A robot's battery is changed by sliding it out at the rear. It needs a support that also guides it onto its plug.

Requirements (mm; z from the floor, x from the centreline):
- Pack: 170 wide, 294 long, 7.5 kg, underside at z 146.
- The support lies between two upright steel plates, 298 apart, and is fixed to both for good.
- The pack enters through an opening in the rear plate whose lower edge is at z 145.5.
- The plug's socket floats 1.5 sideways, so the pack may wander less than that.
- Side walls of the chassis stand at x ±118, its floor at z 102.
- Shocks of 3 g, indoors.
- 200 a year.

The pack needs a floor to slide on and two low walls to steer it. A channel of 2 mm S235 gives both with one laser cut and two bends, and it welds to the steel plates at its ends.

Inside it is 172 mm wide, which leaves the pack 1 mm each side, less than the socket's 1.5 mm of float. Its floor lies at z 146, half a millimetre above the opening's edge, so the pack doesn't rub on that edge. The walls rise 24 mm above the floor.

A window of 130 x 250 mm takes out most of the floor. What is left along each side is an angle of about 23 x 26 mm. At 3 g the pack weighs 221 N, so over the 298 mm span the bending moment is 8.2 N m, and the two angles see about 12 MPa. The window costs no strength that matters and saves about 0.5 kg.

The model, in build123d:

```python
"""Battery tray."""

from build123d import *

SHEET = 2
CHASSIS_Y = 277
BATTERY = (170, 294, 110)
BATTERY_Z = 146
PAD_H = 7
PAD_SQUEEZE = 1
CROSS_Y = BATTERY[1] + PAD_H - PAD_SQUEEZE - CHASSIS_Y
SIDES = (-1, 1)
CUT = Mode.SUBTRACT


def across(y):
    """The upright plane at y, with x and z as its own axes."""
    return Plane.XZ.offset(-y)


def outline(*points, r=0):
    """A polygon with its corners rounded by r, or by the third number of a point."""
    with BuildSketch() as sketch:
        Polygon(*(p[:2] for p in points), align=None)
        for p in points:
            if radius := p[2] if len(p) > 2 else r:
                fillet(sketch.vertices().sort_by_distance((*p[:2], 0))[0], radius)
    return sketch.sketch


def pane(w, h, r, at=(0, 0)):
    """A window with round corners; with r = h / 2, a slot."""
    with BuildSketch() as sketch, Locations(at):
        SlotOverall(w, h) if 2 * r >= h else RectangleRounded(w, h, r)
    return sketch.sketch


def bent(points, t=SHEET, r=None):
    """Section of a bent sheet whose middle runs through points, with inside radius r (one thickness as a rule)."""
    spots, r = [Vector(*p) for p in points], r or t
    ways = [(b - a).normalized() for a, b in zip(spots, spots[1:])]
    lefts = [Vector(-w.Y, w.X) for w in ways]
    mitres = [lefts[0], *((a + b) / (1 + a.dot(b)) for a, b in zip(lefts, lefts[1:])), lefts[-1]]
    turns = [0, *(1 if a.cross(b).Z > 0 else -1 for a, b in zip(ways, ways[1:])), 0]
    faces = [[(*tuple(p + m * (s * t / 2))[:2], turn and (r if turn == s else r + t)) for p, m, turn in zip(spots, mitres, turns)] for s in SIDES]
    return outline(*faces[0], *faces[1][::-1])


HALF = SHEET / 2
TRAY_X, TRAY_L = BATTERY[0] / 2 + 1 + SHEET, CROSS_Y + CHASSIS_Y - SHEET

side, floor = TRAY_X - HALF, BATTERY_Z - HALF
with BuildPart() as tray:
    extrude(across(CROSS_Y) * bent([(-side, floor + 25), (-side, floor), (side, floor), (side, floor + 25)]), amount=TRAY_L, dir=(0, -1, 0))
    extrude(Plane.XY.offset(floor) * pane(130, 250, 15, (0, CROSS_Y - TRAY_L / 2)), amount=SHEET, both=True, mode=CUT)

result = tray.part
```
